An underwater inspection vehicle of 50 kg stands on, and is lifted by, two upright side frames, one person's hand on each; we need 120 a year for fresh and sea water. Measured from mid-length (forward positive) and the ground, each frame takes M8 screws at height 273 at -352, -186, -20, 146 and 312, and one at -371, height 66; M6 pairs 22 apart at ±269, height 25; M5 pairs 22 apart at ±310, height 28; and, at -120 and 98, tie-rod blocks 62 wide reaching from height 8 to 58, each with four M5 screws at ±22, heights 18 and 38. Thrusters inside draw water through the frame between heights 113 and 243, and the float behind it, whose top is at 392, has a finger pocket from -82 to 42 with its floor at 338.

The frame has to be a skid, a handle and a bumper, and should add no weight in water. HDPE floats slightly, can't corrode and takes knocks, so I rout it from 15 mm plate, 800 x 390 mm.

One long window from height 42 to 250 leaves the thrusters' water free. The skid strip below it is 42 high, too low for the tie-rod blocks, so it rises in a hump behind each. A 60 mm rail between heights 250 and 310 carries the row of M8 screws.

Three upper windows leave a top rail 19 mm high, and the middle one opens onto the finger pocket. Half the weight on its 124 mm span gives 250 × 124 / 8 = 3.9 N m, about 5 MPa.

Large corner radii let the skids ride over edges. All edges are rounded by 3 mm on both faces, which suits hands and lets one shape serve both sides.

The part in CadQuery (millimetres):

```python
"""Side frame, drawn lying flat: x points forward from mid-length, y is the height above the ground (the names call it Z), and z runs through the plate."""

import cadquery as cq

SIDES = (1, -1)  # front and rear, or the two screws of a pair
CLEAR = {3: 3.4, 4: 4.5, 5: 5.5, 6: 6.6, 8: 9}  # ISO 273 medium
LENGTH = 800
HEIGHT = 390
SIDE_T, SIDE_EDGE = 15, 3
DUCT_X = -20
SKID_TOP, WAIST_LOW, WAIST_HIGH, RAIL_LOW = 42, 250, 310, 371
TIE_X = (-120, 98)
HUMP_HALF, HUMP_Z = 45, 98
WEB_LOW, WEB_HIGH, WEB_HALF = 112, 72, 10  # the two webs lean in toward the handle
SIDE_OUTLINE = [(-LENGTH / 2, 0, 110), (LENGTH / 2, 0, 130), (LENGTH / 2, HEIGHT, 165), (-LENGTH / 2, HEIGHT, 90)]
SIDE_WINDOWS = [
    [(-368, SKID_TOP, 78), *[c for x in TIE_X for c in ((x - HUMP_HALF, SKID_TOP, 90), (x, HUMP_Z, 8), (x + HUMP_HALF, SKID_TOP, 90))],
     (358, SKID_TOP, 90), (358, WAIST_LOW, 80), (-368, WAIST_LOW, 16)],
    [(-366, WAIST_HIGH, 14), (DUCT_X - WEB_LOW - WEB_HALF, WAIST_HIGH, 40), (DUCT_X - WEB_HIGH - WEB_HALF, RAIL_LOW, 14), (-366, RAIL_LOW, 44)],
    [(DUCT_X - WEB_LOW + WEB_HALF, WAIST_HIGH, 6), (DUCT_X + WEB_LOW - WEB_HALF, WAIST_HIGH, 6), (DUCT_X + WEB_HIGH - WEB_HALF, RAIL_LOW, 25),
     (DUCT_X - WEB_HIGH + WEB_HALF, RAIL_LOW, 25)],
    [(DUCT_X + WEB_LOW + WEB_HALF, WAIST_HIGH, 40), (364, WAIST_HIGH, 6), (294, RAIL_LOW, 130), (DUCT_X + WEB_HIGH + WEB_HALF, RAIL_LOW, 14)]]
STATION_PITCH, STATION_Z = 166, 273
STATIONS = [DUCT_X + k * STATION_PITCH for k in range(-2, 3)]
BEAM_X = 269
BEAM_Z = 25
BEAM_SCREW = 11
BALLAST_X = 310
BALLAST_Z = 28
BUMPER_X = -371
BUMPER_Z = 66
CLEAT_SCREWS = [(x, z) for x in (-22, 22) for z in (18, 38)]
SIDE_M8 = [*[(x, STATION_Z) for x in STATIONS], (BUMPER_X, BUMPER_Z)]
SIDE_M6 = [(k * BEAM_X + j * BEAM_SCREW, BEAM_Z) for k in SIDES for j in SIDES]
SIDE_M5 = [(x + dx, z) for x in TIE_X for dx, z in CLEAT_SCREWS] + [(k * BALLAST_X + j * BEAM_SCREW, BALLAST_Z) for k in SIDES for j in SIDES]


def rounded_plate(corners):
    """Plate of the side's thickness, each corner (x, y, r) rounded to its own radius."""
    plate = cq.Workplane("XY").polyline([c[:2] for c in corners]).close().extrude(SIDE_T)
    for x, y, r in corners:
        plate = plate.edges(cq.selectors.NearestToPointSelector((x, y, SIDE_T / 2))).fillet(r)
    return plate


frame = rounded_plate(SIDE_OUTLINE)
for window in SIDE_WINDOWS:
    frame = frame.cut(rounded_plate(window))
frame = frame.faces("<Z or >Z").edges().fillet(SIDE_EDGE)

top = cq.Workplane("XY", origin=(0, 0, SIDE_T))
for d, spots in ((8, SIDE_M8), (6, SIDE_M6), (5, SIDE_M5)):
    frame = frame.copyWorkplane(top).pushPoints(spots).hole(CLEAR[d])

result = frame
```
